Warning lamps stick out from both sides of a truck's sensor gantry, where they get knocked. This part goes between a lamp's bracket and the gantry's 4 mm sheet, and spreads the bracket's pressure so that a knock doesn't dent the sheet.

- The bracket's foot is 66 mm long and 26 mm high. It is held by two M4 screws, 16 mm either side of its middle, which run on into threads in the sheet.
- The lamp's cable passes through the middle in a bush for an 8 mm hole.
- A knock of 200 N, up or down, acts 44 mm out from the underside of the bracket's foot.
- Room on the sheet: 77 mm along the truck, 90 mm high.
- The M4 screws are 10 mm long. They pass 2 mm of bracket and need at least 4 mm of thread.
- 400 a year, indoors.

A vertical knock tilts the bracket about the edge of its foot, only 13 from the screws. That edge then presses with 200 × 44 / 13 = 680 N along one line. A taller plate under it spreads this over more of the sheet, so the pad is 72 high against the foot's 26. Along the truck 46 is enough, as it only has to take in both screws.

The screws limit the thickness: 10 less 2 of bracket and 4 of thread leaves 4 at most. I take 3 mm mild steel.

It is a flat laser-cut blank with R2 corners, then powder coated. Two 4.5 holes lie 16 either side of the middle for the bracket's screws, with an 8 mm hole between them for the cable's bush. The pad has no screws of its own: the bracket's two clamp it to the sheet, which has no threads for more, so holes above and below the middle would stay empty.

The model, in CadQuery:

```python
"""Lamp pad."""

import cadquery as cq

THIN = 3
LAMP_SCREW = 16
LAMP_PAD = (46, 72)
LAMP_HOLE = 8
CLEAR = {3: 3.4, 4: 4.5, 5: 5.5, 6: 6.6, 8: 9, 10: 11, 12: 13.5, 16: 17.5}


def pm(v):
    return -v, v


def make_lamp_pad():
    return (
        cq.Workplane("XY")
        .box(*LAMP_PAD, THIN, centered=(True, True, False))
        .translate((0, 0, -THIN))
        .edges("|Z")
        .fillet(2)
        .faces(">Z")
        .workplane(origin=(0, 0, 0))
        .pushPoints([(u, 0) for u in pm(LAMP_SCREW)])
        .hole(CLEAR[4])
        .faces(">Z")
        .workplane(origin=(0, 0, 0))
        .hole(LAMP_HOLE)
    )


result = make_lamp_pad()
```
